Something must keep a model aircraft's wheel in place on its axle, one piece on each side of each wheel. That makes four per aircraft and 200 a year.

The axle is plain round spring wire, 2.5 mm in diameter, too hard to drill or thread. Take the wheel's middle as datum: the hub is 10 mm long and 6.5 mm in diameter, and needs 0.3 mm of play at each end. The axle's straight part runs from 11.8 mm inboard to 10.8 mm outboard, so each piece may be at most 5.5 mm long.

Side load in a hard landing is 9 N. The piece must be removable with a small hand tool to change a wheel, must suit both sides, and has to survive dust and vibration.

The wire cannot be threaded, so the piece has to grip it from outside, and an M2 × 3 set screw does that. The thread decides the material and the diameter. In 6061-T6 with a 7 mm outside and a 2.6 mm bore the wall is 2.2 mm, which gives five turns of M2. The 3 mm screw then stands out about 0.75 mm when tight, where a small hex key reaches it easily. A drop of low-strength thread lock keeps it from shaking loose, and still lets the key undo it.

The length is 4.5 mm. That leaves more than 1 mm of metal on each side of the screw and fits the short axle with room to spare.

At 7 mm, less its chamfer, the collar's face is about as wide as the hub, so nearly the whole end of the hub bears on it. It is the same from both ends, so one piece fits all four places.

It is turned and bored from bar in one chucking, with 0.3 mm chamfers outside, then cross-drilled and tapped through one wall.

CAD program (CadQuery, mm):

```python
"""Wheel collar. Its origin is in its own middle, 7.55 from the wheel's middle; z runs along the axle."""

import cadquery as cq

COLLAR_D = 7
COLLAR_L = 4.5
COLLAR_BORE = 2.6
COLLAR_CHAMFER = 0.3

result = (
    cq.Workplane("XY")
    .circle(COLLAR_D / 2)
    .extrude(COLLAR_L / 2, both=True)
    .edges("%CIRCLE")
    .chamfer(COLLAR_CHAMFER)
    .cut(cq.Workplane("XY").circle(COLLAR_BORE / 2).extrude(COLLAR_L, both=True))
    .cut(cq.Workplane("YZ").circle(2 / 2).extrude(COLLAR_D))  # M2
)
```
